The screwdriver lock of a hosed enclosure door needs a fixed housing that lets its insert turn exactly 90° and carries the cam's rearward pull, at an estimated 0.5 N m. Along the lock's axis from the door's front face, the 1 mm door has a 14.2 mm hole with flats 12.7 mm apart, a 14 × 18 × 1 mm sealing ring lies on its front, an M14 × 1 nut sits behind it, and the cam turns 17 mm behind. The insert enters from the front with an 11.2 mm head whose underside is 3.6 mm in front, a 9 mm stem down to a shoulder 3 mm behind, and then a 7 mm stem with a 120° stop lug of 4.35 mm radius that ends 15 mm behind; a 9 × 1.5 mm O-ring lies under the head, and 4,000 locks are made a year.

One small piece has to seal twice, stop the insert and stay put in the door. Zinc die casting forms all of that, and chrome plating protects it from the wash. The die parts lengthwise through the flats, so its halves form the M14 × 1 thread as well.

The barrel's flats are 12.5 mm apart, which leaves 0.1 mm a side in the door and keeps the housing from turning with the screwdriver. The 19 mm head stands 0.8 mm off the door, so the nut squeezes the 1 mm ring by 0.2 mm. An 11.5 mm recess leaves about 1.23 mm for the 1.5 mm O-ring round the stem.

A step 3 mm behind the door's face catches the insert's shoulder and takes the cam's pull. Below it a track spans 210°; less the 120° lug, that leaves 90° of turn. The barrel ends at 16.8 mm, 0.2 mm short of the cam, so the cam turns freely.

The model, in CadQuery:

```python
"""Lock housing."""

from math import asin, cos, degrees, radians, sin, tan
import cadquery as cq

DEPTH = 110
DRAFT = 0.7
SHEET = 1  # thickness of the box's sheet
BODY_D = 94
LOCK_D = 19
LOCK_H = 5
BARREL_D = 14
BARREL_FLATS = 12.5
STEM_D = 9
LOCK_SEAT = 0.8
LOCK_GLAND = 1.5
LOCK_STEP = -3
LOCK_LUG = 120
CAM_Z = BODY_D - SHEET - DEPTH


def post(d, z0, z1, taper=0):
    """Round bosses or holes from z0 to z1, which narrow on the way by the taper."""
    r = d / 2
    r1 = r - abs(z1 - z0) * tan(radians(taper))
    return (
        cq.Workplane("XZ")
        .polyline([(0, z0), (r, z0), (r1, z1), (0, z1)])
        .close()
        .revolve(360, (0, 0), (0, 1))
    )


def polar(r, angle):
    return r * cos(radians(angle)), r * sin(radians(angle))


def sector(wp, r, end, inset=0):
    """Sector from 0 degrees to end, with all its sides moved in by the inset."""
    r -= inset
    trim = degrees(asin(inset / r))
    return (
        wp.moveTo(*polar(inset / sin(radians(end / 2)), end / 2))
        .lineTo(*polar(r, trim))
        .threePointArc(polar(r, end / 2), polar(r, end - trim))
        .close()
    )


def lock_bore():
    bore = (
        post(STEM_D + 2.5, LOCK_H, LOCK_GLAND, taper=DRAFT)  # O-ring gland
        .union(post(STEM_D + 0.2, LOCK_GLAND, LOCK_STEP, taper=DRAFT))
        .union(post(STEM_D - 1.8, LOCK_STEP, CAM_Z, taper=DRAFT))
    )
    # the insert's lug turns 90 degrees in here
    depth = LOCK_STEP - (CAM_Z + 1.7)
    lug = sector(cq.Workplane("XY", origin=(0, 0, LOCK_STEP)), STEM_D / 2, LOCK_LUG + 90)
    lug = sector(
        lug.workplane(offset=-depth),
        STEM_D / 2,
        LOCK_LUG + 90,
        inset=depth * tan(radians(DRAFT)),
    ).loft()
    return bore.union(lug)


# flats and end lean away from the die's parting
flats = (
    cq.Workplane("XZ")
    .moveTo(0, CAM_Z + 0.2 + (LOCK_H - CAM_Z) / 2)
    .rect(BARREL_FLATS, LOCK_H - CAM_Z)
    .extrude(LOCK_D / 2, both=True, taper=1)
)

result = (
    post(BARREL_D, LOCK_SEAT, CAM_Z)
    .intersect(flats)
    .union(post(LOCK_D, LOCK_SEAT, LOCK_H, taper=6))
    .faces(">Z")
    .edges()
    .fillet(2.8)
    .cut(lock_bore())
)
```
